The arm of a hand-guided manipulator turns on one upright spindle at the top of its column. Please design the fixed housing round that spindle; we need 30 a year.

Take the housing's top face as datum.
- The spindle has a 90 mm seal land, stepping down to a 70 mm bearing seat 14 mm below the datum.
- Two taper roller bearings, 70 x 125 x 26.25 mm. The upper inner ring backs on that step. The lower one's outer end is 216.25 mm down, where a nut sets the preload and clamps a 121 mm grease ring that closes the bearing from below.
- Seal 90 x 125 x 12 mm at the top.
- A brake disc, bore 110 mm, lies on the datum face with eight M6 screws on a 138 mm circle.
- A ring flange, 155 to 173 mm down, is welded on and bolts to the column. Below it the housing hangs in the column's top, whose bore is 150.2 mm for the first 20 mm and 158 mm from there on.

Loads: 3.6 kN m of tilt, 3 kN down, 450 N m from the brake. The bearings need grease from outside.

Tilt governs, so the bearings sit near the ends of a 220 mm housing. Their tapers open outward, so their lines of load meet the spindle's axis about 200 mm apart, and each carries about 3,600 / 0.2 = 18 kN.

I turn it from S355 hollow bar, which welds well to the flange. The outside is 150 mm, which slips into the column's upper bore and centres the housing there. The bore is 114 mm in the middle and 124.97 mm at both ends, so the outer rings press against shoulders 40.25 mm below the top and 30 mm above the bottom. The upper seat runs on to the top face and takes the seal as well.

The wall round the seats is 12.5 mm, enough for the eight M6 threads with about 3 mm of metal on either side. An M6 nipple hole enters between the bearings. The space there holds nearly a litre and must be packed full of grease at assembly; otherwise grease from the nipple drops to the lower bearing and never reaches the upper one. Welding would pull the seats out of line, so they are bored, and the disc's holes tapped, after the flange is on. The outside is painted down to the flange. The top face and the 47 mm below the flange stay bare: paint would spoil the disc's seat and fill the 0.1 mm gap in the column's bore.

The model, in FreeCAD:

```python
"""Slew housing. z = 0 is its bottom face; the datum, its top face, is z = 220."""

import math
import FreeCAD as App
import Part
from FreeCAD import Vector

G18, G14, G12, G34 = 9.73, 13.16, 20.96, 26.44  # ISO 228 pipe threads G1/8, G1/4, G1/2, G3/4
PITCH = {4: 0.7, 5: 0.8, 6: 1, 8: 1.25, 10: 1.5, 12: 1.75, 16: 2, 20: 2.5, G18: 0.907, G14: 1.337, G12: 1.814, G34: 1.814}
EDGE = 1  # lead-in chamfer
DEPTH = {6: 14, 8: 20, 12: 17, G18: 8, G14: 11}  # of blind threads
SEAT_FIT = 0.03  # N7 round a bearing's outer ring
BEARING_30214 = dict(bore=70, od=125, width=26.25, cone=24, cup=21, roller=12.9, race=16, lean=14.144, apex=-179.9, slant=199.5)
LARGE_SEAL = (90, 125, 12)
DISC_SCREWS = 8
NIPPLE_THREAD = 8
NIPPLE_ANGLE = 270
SLEW_D = 150
SLEW_L = 220
SLEW_THROUGH = 114
SLEW_PCD = 138
SLEW_NUT_DEPTH = 30
SLEW_SEAL_DEPTH = LARGE_SEAL[2] + 2 + BEARING_30214["width"]
UP, DOWN = Vector(0, 0, 1), Vector(0, 0, -1)


def polar(radius, angle):
    return radius * math.cos(math.radians(angle)), radius * math.sin(math.radians(angle))


def bolt_circle(count, diameter, first=0):
    return [polar(diameter / 2, first + k * 360 / count) for k in range(count)]


def radial(radius, angle, z):
    """The place on a round wall whose z points outward."""
    return App.Placement(Vector(*polar(radius, angle), z), App.Rotation(UP, Vector(*polar(1, angle), 0)))


def turned(*points):
    """The solid of a half section of (radius, z) points, revolved round the z axis."""
    corners = [Vector(r, 0, z) for r, z in points]
    half = Part.Face(Part.makePolygon(corners + corners[:1]))
    return half.revolve(Vector(0, 0, 0), UP, 360)


def drilled(diameter, depth, point=140):
    """A blind hole with its drill point, down from z = 0."""
    tip = depth + diameter / 2 / math.tan(math.radians(point / 2))
    return turned((0, 0), (diameter / 2, 0), (diameter / 2, -depth), (0, -tip))


def tap_drill(thread):
    return round(thread - PITCH[thread], 1)


def tapped(thread):
    """A blind tapped hole, down from z = 0; its drill runs three pitches deeper."""
    depth = DEPTH[thread]
    drill = drilled(tap_drill(thread), depth + 3 * PITCH[thread])
    return drill.fuse(Part.makeCylinder(thread / 2, depth, Vector(0, 0, 0), DOWN)).removeSplitter()


SLEW_DISC_SCREWS = bolt_circle(DISC_SCREWS, SLEW_PCD, 45)


def grease_hole(wall):
    """Tapped M6 for a nipple, down from z = 0 and on through the wall."""
    thread = Part.makeCylinder(6 / 2, NIPPLE_THREAD, Vector(0, 0, 0), DOWN)
    drill = Part.makeCylinder(tap_drill(6) / 2, wall + EDGE, Vector(0, 0, 0), DOWN)
    return thread.fuse(drill).removeSplitter()


SLEW_NIPPLE, SLEW_WALL = radial(SLEW_D / 2, NIPPLE_ANGLE, SLEW_L - 2 * SLEW_SEAL_DEPTH), (SLEW_D - SLEW_THROUGH) / 2

seat = BEARING_30214["od"] - SEAT_FIT
housing = turned(
    # bore, from the bottom up
    (seat / 2 + EDGE, 0),
    (seat / 2, EDGE),
    (seat / 2, SLEW_NUT_DEPTH),
    (SLEW_THROUGH / 2, SLEW_NUT_DEPTH),
    (SLEW_THROUGH / 2, SLEW_L - SLEW_SEAL_DEPTH),
    (seat / 2, SLEW_L - SLEW_SEAL_DEPTH),
    (seat / 2, SLEW_L - EDGE),
    (seat / 2 + EDGE, SLEW_L),
    # outside, from the top down
    (SLEW_D / 2 - EDGE, SLEW_L),
    (SLEW_D / 2, SLEW_L - EDGE),
    (SLEW_D / 2, EDGE),
    (SLEW_D / 2 - EDGE, 0),
)
screw_hole = tapped(6)
holes = [screw_hole.translated(Vector(x, y, SLEW_L)) for x, y in SLEW_DISC_SCREWS]
holes.append(grease_hole(SLEW_WALL).transformed(SLEW_NIPPLE.toMatrix()))
housing = housing.cut(holes)

result = housing
Part.show(result)
```
